The roof of a splash-proof motor cover (IP54) is still to be designed. A folded strip already forms the cover's front and two ends; the roof closes it from above and helps to fix it to the gearcase.

- The strip is a U, 325.5 mm long outside and 205.75 mm deep. Its upper edge is 111.25 mm above the gear axis, and the roof is welded along it.
- The open side of the U rests on a gasket on the gearcase. The gasket reaches up to 131 mm above the gear axis.
- Three M5 screws enter the gearcase 123 mm above the axis, at 32.75, 138.75 and 299.75 mm from the U's left outer end. They must stay reachable with the cover on.
- No load but its own weight and an occasional hand.
- Painted with the cover; 200 a year.

The roof has to close the box and offer the screws a face that lies on the gasket. One bend gives both: a flat sheet over the U, and a flange turned up along the gearcase, outside the box, where a key reaches the screws.

It is made of 1.5 mm DC01, which bends and welds easily, laser cut and folded with an inner radius of 1.5 mm. The length is 325.5 mm and the depth 205.75, both flush with the U, so the weld runs along an outside corner. The bend, 3 mm in radius outside, lifts the roof off the U's two ends just before the gasket, and leaves a notch up to 3 mm high at each, which would let water in. So the weld along each end runs on to the gasket, fills the notch through the full 1.5 mm of the U's sheet, and is ground flush with the flange's gasket face before painting. The program draws the roof before welding.

The flange ends 131 mm above the gear axis, at the gasket's edge. The screw holes are 5.5 mm wide. An M5 head then stands 6 mm clear of the roof, and the flange reaches 8 mm past the screw's centre. The bend also stiffens the long edge between the screws, which presses the foam evenly.

CAD program (CadQuery, mm):

```python
"""Roof of the motor cover. Seen from the front, x runs back to the gearcase, y from the U's right outer end to its left one, and z up.
z = 0 is the middle of the roof's sheet, 112 mm above the gear axis.
Drawn before welding: the weld fills the notch under the bend at both ends, and is ground flush with the gasket face."""

import cadquery as cq

CLEARANCE = {5: 5.5}  # ISO 273 medium
SHEET_T, SHEET_BEND = 1.5, 1.5

TILT_COVER_X, TILT_COVER_HALF, TILT_COVER_DEEP = (-114, 210), 112, 205
TILT_COVER_BOLTS = [(-82, 123), (24, 123), (185, 123)]
TILT_WALL_L = TILT_COVER_X[1] - TILT_COVER_X[0] + SHEET_T

t = SHEET_T
bend = SHEET_BEND
length = TILT_WALL_L
outside = TILT_COVER_DEEP
inside = outside - t
flange = 19

# The section of a folded strip
section = (
    cq.Workplane("XZ")
    .moveTo(-t / 2, -t / 2)
    .lineTo(outside - bend - t, -t / 2)
    .tangentArcPoint((outside, bend + t / 2), relative=False)
    .lineTo(outside, flange)
    .lineTo(inside, flange)
    .lineTo(inside, t / 2 + bend)
    .tangentArcPoint((inside - bend, t / 2), relative=False)
    .lineTo(-t / 2, t / 2)
    .close()
    .extrude(-length)
)

# Clearance holes for the cap screws through the flange
holes = (
    cq.Workplane("YZ", origin=(inside, 0, 0))
    .pushPoints([(TILT_COVER_X[1] + t / 2 - x, y - TILT_COVER_HALF) for x, y in TILT_COVER_BOLTS])
    .circle(CLEARANCE[5] / 2)
    .extrude(t + 1)
)

result = section.cut(holes)
```
